We need the fixed cover at the front end of a mower's top. It carries the hinge of the long lid behind it and finishes the front. Datum: the hinge axis; x forward, z up.

- Deck below: its surface falls forward at 19°, from z -11 at x 0. Two 2.9 × 13 screws come up through it at x 16, y ±27, each from a round cup, 8.4 wide and 2.5 deep, with its floor at z -14.8 and a 6 × 1.5 O-ring inside. No rain may follow the screws.
- Lid: turns on two 4 mm pins, 40 long, which reach from y 8.5 to 48.5 on each side. Its side arms begin at y 41.8 and end round the axis, at a radius of 8.7; between them the lid ends at x -24.6. Its outer surface runs on in this piece: at x 4 it lies at z 8 in the middle, with its edges at y ±46, z 5 and y ±57, z -8. It opens by 97° and then leans on this piece.
- Oval lens: 38 × 11, glued on at x 13, z 5, tilted forward by 18.5°.

Sun, rain and careless hands on the open lid are to be expected. Yearly number: 20,000.

The piece is seen and stands in the sun, so it is ASA, coloured in the mass, with a skin of 2.5 mm. It parts along the deck's slope; a slide from each side forms the hinge holes and the hollow for the lid.

Behind the hinge only a tongue, 82 mm wide, runs back between the lid's arms. Each pin is pressed into two lugs, at y 11 to 14 and 35.5 to 40.5. The wide spacing keeps it straight although the lid hangs on its free end. Ribs 2.8 mm thick tie the outer lugs to the front wall, because the open lid's push arrives there.

Two bosses of 6 mm reach down into the deck's cups. The O-ring has 1.2 mm between boss and cup, a squeeze of 20%, and two small ribs on each boss keep it down. The tips are led in, so they do not cut it.

A shallow dish places the lens for gluing, and a field 0.4 mm deep takes a label.

The model, in CadQuery:

```python
"""Nose. x is forward and z up, as in the brief, but the hinge axis lies at x 322, z 212."""

import math
import cadquery as cq

LID_WALL = 2.5
DRAFT = 0.6  # bosses, ribs and bores
SIDES = (1, -1)
RING_LEAD = 0.35, 1.0  # the lead-in of what is pushed into or over an O-ring: depth and length
SMALL_PILOT = 2.3
SMALL_BOSS = 6.0
SPINE_Z = 238.0
SPINE_LINE = [(150.0, SPINE_Z), (200.0, 231.0), (260.0, 218.0), (322.0, 201.0), (380.0, 181.0)]  # the lids' seat, in (x, z)
CUP_DEPTH = 2.5
CANOPY = [(-10, 70, 242, 57, 257, 3), (30, 70, 244, 57, 260, 3), (85, 71, 245, 58, 260, 3), (140, 70, 243, 57, 256, 3), (224, 68, 230, 54, 242, 3), (292, 63, 214, 51, 226, 3), (326, 57, 204, 46, 217, 3)]
CANOPY_TAIL, CANOPY_NOSE = (-48, 69, 241, 57, 253, 3), (346, 47, 193, 37, 211, 2)
CANOPY_BACK = 280.0  # the canopy is built from here forward
NOSE_X, NOSE_Y = 299.0, 41.0
NOSE_SCREWS, NOSE_FOOT = [(338.0, s * 27.0) for s in SIDES], 197.2
FRONT_HINGE = (322.0, 212.0)
REAR_HINGE = (-43.5, 244.0)
FRONT_PIN = 4.0
NOSE_LUG_Y = (35.5, 40.5)
NOSE_INNER_LUG_Y = (11.0, 14.0)
OVAL, OVAL_AT, OVAL_TILT = (11.0, 38.0), (335.0, 0.0, 216.9), 18.5
KNUCKLE_R = 9.5


def chain(points, marks, closed=False):
    """Poles of cubic arcs through the points. A mark is None where the line runs on smoothly, 0 at a sharp corner, or the size of a blend."""
    n = len(points)
    spans = [(i, (i + 1) % n) for i in range(n if closed else n - 1)]

    def way(i):
        if marks[i] is not None:
            return None
        a, b = points[i] - points[i - 1], points[(i + 1) % n] - points[i]
        return (a.normalized() * b.Length + b.normalized() * a.Length).normalized()

    def part_of(c, t0, t1):
        def blossom(*ts):
            row = c
            for t in ts:
                row = [a + (b - a) * t for a, b in zip(row, row[1:])]
            return row[0]
        return [blossom(t0, t0, t0), blossom(t0, t0, t1), blossom(t0, t1, t1), blossom(t1, t1, t1)]

    arcs = []
    for i, j in spans:
        chord = points[j] - points[i]
        length = chord.Length
        line, u, v = chord.normalized(), way(i), way(j)
        u, v = (w if w is not None else line if o is None else line * (2 * line.dot(o)) - o for w, o in ((u, v), (v, u)))
        arc = [points[i], points[i] + u * (length / 3), points[j] - v * (length / 3), points[j]]
        arcs.append(part_of(arc, min((marks[i] or 0) / length, 0.4), 1 - min((marks[j] or 0) / length, 0.4)))
    poles = [arcs[0][0]]
    for k, (_, j) in enumerate(spans):
        poles += arcs[k][1:]
        if marks[j]:
            a, b = arcs[k][3], arcs[(k + 1) % len(arcs)][0]
            poles += [a + (points[j] - a) * (2 / 3), b + (points[j] - b) * (2 / 3), b]
    return poles


def both_sides(half):
    """The closed line of which this is the left half."""
    half = [cq.Vector(*p) for p in half]
    return half + [cq.Vector(p.x, -p.y, p.z) for p in half[-2:0:-1]]


def inset(rows, wall):
    """The net of points that lies a wall's thickness inside this one."""
    n, out = len(rows[0]), []
    for i, row in enumerate(rows):
        out.append([])
        for j, p in enumerate(row):
            ups = [(rows[k][j] - p) * (k - i) for k in (i - 1, i + 1) if 0 <= k < len(rows)]
            normals = [a.cross(b).normalized() for a in (p - row[j - 1], row[(j + 1) % n] - p) for b in ups]
            shift = cq.Vector()
            for _ in range(25):
                shift += sum((m * (wall - shift.dot(m)) for m in normals), cq.Vector()) * (1 / len(normals))
            out[-1].append(p + shift)
    return out


def patch(columns, steps=6):
    """The face of a bicubic patch, from four columns of four poles."""
    def at(poles, t):
        a, b, c, d = poles
        s = 1 - t
        return a * s ** 3 + b * (3 * s * s * t) + c * (3 * s * t * t) + d * t ** 3

    first, last = columns[0], columns[-1]
    sides = [first, [c[-1] for c in columns], last[::-1], [c[0] for c in columns[::-1]]]
    outline = cq.Wire.assembleEdges([cq.Edge.makeBezier(side) for side in sides])

    normal = (last[-1] - first[0]).cross(last[0] - first[-1]).normalized()
    if all(abs((p - first[0]).dot(normal)) < 1e-7 for column in columns for p in column):
        return cq.Face.makeFromWires(outline)

    inner = [k / steps for k in range(1, steps)]
    points = [at([at(column, v) for column in columns], u) for u in inner for v in inner]
    return cq.Face.makeNSidedSurface(outline.Edges(), points)


def skin(rows, round_marks, row_marks, blends=True):
    """A solid whose surface runs through the foremost of a net of closed rows; it is flat at both ends."""
    round_marks, row_marks = ([m if blends or m is None else 0 for m in marks] for marks in (round_marks + round_marks[-2:0:-1], row_marks))
    net = [chain(column, row_marks) for column in zip(*(chain(row, round_marks, True) for row in rows))]

    def front(column):
        column = column[-(13 if blends else 10):]  # the last three spans, and the blend between them
        start = column[0]
        back = cq.Vector(CANOPY_BACK, start.y, start.z)
        return [back + (start - back) * (k / 3) for k in range(3)] + column

    net = [front(column) for column in net]
    faces = [patch([column[j:j + 4] for column in net[i:i + 4]]) for i in range(0, len(net) - 1, 3) for j in range(0, len(net[0]) - 1, 3)]
    for end in (0, -1):
        edges = [cq.Edge.makeBezier([column[end] for column in net[i:i + 4]]) for i in range(0, len(net) - 1, 3)]
        faces.append(cq.Face.makeFromWires(cq.Wire.assembleEdges(edges)))
    return cq.Workplane(obj=cq.Solid.makeSolid(cq.Shell.makeShell(faces)))


def slope(length, degrees=DRAFT):
    return abs(length) * math.tan(math.radians(degrees))


def polar(radius, degrees):
    return radius * math.cos(math.radians(degrees)), radius * math.sin(math.radians(degrees))


def turned(*points):
    """A solid of revolution about z, from its (radius, z) outline."""
    return cq.Workplane("XZ").polyline(points).close().revolve(360, (0, 0, 0), (0, 1, 0))


def led_peg(d, root, tip):
    """A drafted peg whose tip is led into an O-ring."""
    depth, length = RING_LEAD
    return turned((0, root), (d / 2 + slope(tip - root), root), (d / 2 + slope(length), tip + math.copysign(length, root - tip)), (d / 2 - depth, tip), (0, tip))


def bore(d, mouth, end, lead=0.4):
    """A plain hole with a lead-in at its mouth."""
    way = math.copysign(lead, end - mouth)
    return turned((0, mouth), (d / 2 + lead, mouth), (d / 2, mouth + way), (d / 2, end), (0, end))


def pilot(d, mouth, end):
    """A drafted hole for a thread-forming screw, d across at half its depth."""
    more = slope(end - mouth) / 2
    return turned((0, mouth), (d / 2 + more + 0.3, mouth), (d / 2 + more, mouth + math.copysign(0.3, end - mouth)), (d / 2 - more, end), (0, end))


def block(xs, ys, root, tip, draft=1.0):
    """A drafted block, of the given size at its root."""
    width, depth, less = abs(xs[1] - xs[0]), abs(ys[1] - ys[0]), slope(tip - root, draft)
    return (
        cq.Workplane("XY", origin=(sum(xs) / 2, sum(ys) / 2, root))
        .rect(width, depth)
        .workplane(offset=tip - root)
        .rect(width - 2 * less, depth - 2 * less)
        .loft(ruled=True)
    )


def span(half, middle=0.0):
    return middle - half, middle + half


def wider(ends, by):
    return ends[0] - by, ends[1] + by


def under_spine():
    """All that lies under the lids' seat, which steps down just ahead of the rear hinge."""
    line = [(-200, SPINE_Z - 3), (REAR_HINGE[0] + 8, SPINE_Z - 3), (REAR_HINGE[0] + 11, SPINE_Z), *SPINE_LINE]
    return cq.Workplane("XZ").polyline(line + [(600, line[-1][1]), (600, 0), (-200, 0)]).close().extrude(400, both=True)


def sealed_boss(x, y, foot, inside):
    """Hangs from the skin into a cup of the deck; its two ribs keep the O-ring down."""
    return (
        led_peg(SMALL_BOSS, 24, 0)
        .union(block(span(4.5), span(0.95), 24, CUP_DEPTH + 0.3, draft=DRAFT))
        .translate((x, y, foot))
        .intersect(inside)
    )


def hinge_lug(hinge, ys, root, radius):
    """A lug round a hinge pin, drafted toward its root."""
    (x, z), way = hinge, math.copysign(1, hinge[1] - root)
    r = radius - 0.02
    outline = (
        cq.Workplane("XZ", origin=(x, 0, z))
        .moveTo(-r, 0)
        .threePointArc((0, way * r), (r, 0))
        .lineTo(20, 0)
        .lineTo(20, -way * 40)
        .lineTo(-20, -way * 40)
        .lineTo(-20, 0)
        .close()
        .extrude(100, both=True)
    )
    return block(span(radius + slope(z - root, 1), x), wider(sorted(ys), slope(z - root, 1)), root, z + way * radius).intersect(outline)


def hinge_hole(hinge, side, start, d):
    x, z = hinge
    place = cq.Location(cq.Plane((x, 0, z), (side, 0, 0), (0, side, 0)))
    return cq.Workplane(obj=bore(d, 75, start).val().moved(place))


def canopy(wall):
    def section(x, y_knee, z_knee, y_top, z_top, crown, lean):
        at = lambda y, z: (x + lean * (z_top - z), y, z)
        return both_sides([at(0, z_top + crown), at(y_top, z_top), at(y_knee, z_knee), at(y_knee + 0.6, z_knee - 16), at(0, z_knee - 16)])

    def shrunk(row):
        middle = sum(row, cq.Vector()) * (1 / len(row))
        return [middle + (p - middle) * 0.4 for p in row]

    rows = [section(*CANOPY_TAIL, -0.1), *(section(*row, 0) for row in CANOPY), section(*CANOPY_NOSE, 0.5)]
    rows = [shrunk(rows[0]), *rows, shrunk(rows[-1])]
    if wall:
        rows = inset(rows, wall)
    return skin(rows, [None, 2, 2, 0, 0], [0, 3, *[None] * len(CANOPY), 5, 0], blends=not wall)


def slice_of(x0, x1, half_width):
    """A cut across the lids, which opens upward for draft."""
    return block((x0, x1), span(half_width), SPINE_Z, 300, draft=-DRAFT).union(block((x0, x1), span(half_width), SPINE_Z, 150, draft=0))


def nose_region():
    """The part of the skin that is the nose."""
    x, z = FRONT_HINGE
    low, middle, high = ((x + dx, z + dz) for dx, dz in (polar(KNUCKLE_R, a) for a in (-65, -20, 58)))
    return (
        cq.Workplane("XZ")
        .moveTo(*low)
        .threePointArc(middle, high)
        .lineTo(high[0], high[1] + 10)
        .lineTo(400, high[1] + 10)
        .lineTo(400, 150)
        .lineTo(low[0] + 0.6, 150)
        .close()
        .extrude(100, both=True)
        .union(slice_of(NOSE_X, 400, NOSE_Y))
    )


def front_lugs(ys, inside):
    """Lugs of the front hinge, hanging from the skin."""
    return [hinge_lug(FRONT_HINGE, [s * y for y in ys], FRONT_HINGE[1] + 14, 4.5).intersect(inside) for s in SIDES]


def oval_foot():
    """The dish in the nose that the oval insert is bonded into."""
    return cq.Workplane("XY", origin=(0, 0, -1)).slot2D(OVAL[1] - 1, OVAL[0] - 1, 90).extrude(2, taper=-22)


def make_nose():
    inside = canopy(1.2)
    nose = canopy(0).intersect(nose_region()).cut(canopy(LID_WALL))

    for lug in front_lugs(NOSE_LUG_Y, inside) + front_lugs(NOSE_INNER_LUG_Y, inside):
        nose = nose.union(lug)
    for x, y in NOSE_SCREWS:
        nose = nose.union(sealed_boss(x, y, NOSE_FOOT, inside))
    for s in SIDES:  # ribs tie the lugs to the front wall, and bear the open lid
        rib = block((FRONT_HINGE[0] + 3, 370), span(1.4, s * (NOSE_LUG_Y[1] - 1.6)), 225, 185, draft=DRAFT)
        nose = nose.union(rib.intersect(inside))

    nose = nose.cut(under_spine())
    for s in SIDES:
        nose = nose.cut(hinge_hole(FRONT_HINGE, s, NOSE_INNER_LUG_Y[0] - 1, FRONT_PIN - 0.1))
    for x, y in NOSE_SCREWS:
        nose = nose.cut(pilot(SMALL_PILOT, NOSE_FOOT, 211).translate((x, y, 0)))
    nose = nose.cut(oval_foot().rotate((0, 0, 0), (0, 1, 0), OVAL_TILT).translate(OVAL_AT))

    # field for the label
    field = cq.Workplane("XY", origin=(NOSE_X + 15, 0, 220)).box(22, 66, 40).edges("|Z").fillet(4)
    return nose.cut(field.cut(canopy(0.4)))


result = make_nose()
```
